A dual motor bridge in an upright 15-pin package needs cooling by still air. It sheds about 1.3 W when both of its motors draw 0.4 A, in a room of up to 35 °C.

Take the board's top and the chip's flat back as datums. The chip is 20 wide. Its metal tab is 1.6 thick and has a 3.7 mm hole 19.2 above the board, on the centre line. Behind the chip's back there is 12.5 mm to the board's edge. Two screw heads leave 31 mm of width. Height is not limited.

The sink must not twist round on the chip when the car is knocked. We need 1,000 a year.

A constant section can be sawn from extruded bar, so I draw everything except the hole into the profile. It is 6063 aluminium, cut 25 long and anodised black.

A 3 mm base lies on the chip's back. Five fins, 1.1 thick and 9 long, stand 4.5 apart, which leaves room for air to rise. Overall it is 23.4 wide and reaches 12 behind the chip, 0.5 inside the board's edge.

The exposed surface is about 34 cm². At 10 W/m²K, 1.3 W warms it by about 1.3 / 0.034 = 38 K, to be tested.

One M3 thread at 19.2 height takes a screw through the tab. The drill also passes through the middle fin, a small loss. Two lips reach 3.5 forward beside the chip with 0.6 clearance each, and stop the sink from turning about its single screw.

CAD program (CadQuery, mm):

```python
"""Heat sink."""

import cadquery as cq

SINK_FRONT = 3.5
SINK_BACK = 12
SINK_W = 23.4
SINK_H = 25
SINK_BASE = 3
SINK_FIN = 1.1
SINK_FINS = 5
BRIDGE_HOLE_Z = 19.2


def sink_section():
    """Corners of the heat sink's extrusion; the chip lies against x = 0."""
    half, step = SINK_W / 2, (SINK_W - SINK_FIN) / (SINK_FINS - 1)
    points = [(-SINK_FRONT, half), (-SINK_FRONT, half - SINK_FIN), (0, half - SINK_FIN), (0, SINK_FIN - half), (-SINK_FRONT, SINK_FIN - half), (-SINK_FRONT, -half)]
    for k in range(SINK_FINS):
        y = k * step - half
        points += [(SINK_BASE, y), (SINK_BACK, y), (SINK_BACK, y + SINK_FIN), (SINK_BASE, y + SINK_FIN)][k == 0 : 3 if k == SINK_FINS - 1 else 4]
    return points


sink = cq.Workplane("XY").polyline(sink_section()).close().extrude(SINK_H)
hole = cq.Workplane("YZ", origin=(0, 0, BRIDGE_HOLE_Z)).circle(1.5).extrude(2 * SINK_BACK, both=True)

result = sink.cut(hole)
```
